Each side of our comparator's cabinet has a drop-down door whose sloping top edge is latched shut. Design the member that the latch hooks behind; the shut door also rests on it. It spans the 530 mm between two steel end plates.

Measure from the latch's axis, up the slope, and from the door's inner face, inward. The cam reaches 32 mm from the axis and its upper face lies 15.2 mm in. The latch's nut takes up a radius of 14 mm. A foam light seal, 11 mm deep, sticks to the member's upper side, 36.5 mm from the axis.

A webbing strap that catches the falling door is screwed under the member with an M4 screw, 430 mm from the front plate on both sides of the cabinet. Allow 500 N there. Indoor use. We need 400 a year, and one part should serve left and right.

The cam sets the depth. A 15 mm square bar just under the door's skin leaves about 0.1 mm for the cam to slide behind. With its centreline 29 mm from the latch's axis, the bar clears the nut and the cam overlaps it by 10.5 mm. Its upper side is then where the seal needs it.

The end plates are steel, so I take S235 bar, sawn to 530 mm and welded in. It must be bright-drawn, which is never over 15 mm: hot-rolled bar can be some tenths of a millimetre thicker, and the cam would not pass behind it. No face needs machining.

The strap's hole lies 165 mm from the middle. The bar on the other side is turned end for end, so I drill and tap M4 at both +165 and −165 mm, and one part fits both sides.

Strength, counted as if the ends were only supported: 500 × 430 × 100/530 = 40,600 N mm. At the hole 11 mm of width is left, so the section modulus is 11 × 15²/6 = 412 mm³ and the stress 98 MPa, or 123 MPa at most if the strap pulls aslant, against a yield of 235 MPa.

CAD program (OpenSCAD, mm):

```openscad
// Latch rail, about its own middle: y runs up the slope, z out toward the door.
// The latch's axis is at y = -29, the door's inner face at z = 7.6.

$fn = 96;

PLATE = 10;
REAR_X = 540;
BAR = 15;
STRAP_X = 440;
RAIL_X = (PLATE + REAR_X) / 2;  // middle of the rail
eps = 0.1;

module bore(d, length) {
    cylinder(d = d, h = length + 2 * eps, center = true);
}

difference() {
    cube([REAR_X - PLATE, BAR, BAR], center = true);
    for (side = [-1, 1])
        translate([side * (STRAP_X - RAIL_X), 0, 0])
            bore(4, BAR);
}
```
